A 26 kg vacuum pump stands on rubber mounts in the bottom of a machine's welded frame. Two of these rails carry it, one under each pair of feet.

- Each rail spans the 580 mm between two side rails of 40 mm square tube, level with their upper faces.
- The mounts stand 230 and 430 mm from the rail's left end, on its middle line. Each has an M6 stud, 12 mm long, which first passes a 3 mm shelf lying on the rail.
- When the machine rolls over a sill, one rail may briefly carry the whole pump, 255 N.
- The pump vibrates all the time it runs.
- Indoor air, with some oil mist.
- Forty rails a year.

Two threaded points on a stiff beam are all that the pump needs. I use 304 square tube, 40 x 40 x 3 mm, sawn to 580 mm and welded between the side rails. It matches their height, so the shelf lies flat across all of them. It is passivated after welding.

With 255 N on one rail and its ends taken as free to turn, the left end carries 110 N. The moment at the first mount is 110 N x 230 mm = 25 N m. In the drilled section that gives 25,300 N mm / 4,360 mm³, about 6 MPa, which leaves ample room for shocks and vibration.

The M6 holes are tapped straight into the upper wall, where 3 mm gives three turns. About 9 mm of each stud reaches past the shelf, and the hollow tube takes what comes through the wall. The side rails close both ends, so the two holes also vent the tube while it is welded.

The model, in FreeCAD:

```python
"""Pump rail."""

import FreeCAD as App
import Part
from FreeCAD import Vector

FOOTPRINT = 660
TUBE, TUBE_WALL, TUBE_R = 40, 3, 4
INNER = FOOTPRINT / 2 - TUBE
PUMP_FEET_SPAN = 200
PUMP_X = 40


def rounded_bar(size, radius, length):
    """A square bar along x, centred on the origin, with rounded long edges."""
    bar = Part.makeBox(length, size, size, Vector(-length / 2, -size / 2, -size / 2))
    long_edges = [e for e in bar.Edges if e.BoundBox.XLength > length / 2]
    return bar.makeFillet(radius, long_edges)


def square_tube(length):
    outside = rounded_bar(TUBE, TUBE_R, length)
    inside = rounded_bar(TUBE - 2 * TUBE_WALL, TUBE_R - TUBE_WALL, length)
    return outside.cut(inside)


d = 6
points = [Vector(PUMP_X + x, 0, 0) for x in (-PUMP_FEET_SPAN / 2, PUMP_FEET_SPAN / 2)]

rail = square_tube(2 * INNER)
# The bores start on the tube's axis, so they pass through the top wall only
rail = rail.cut([Part.makeCylinder(d / 2, TUBE, point) for point in points])

result = rail
Part.show(result)
```
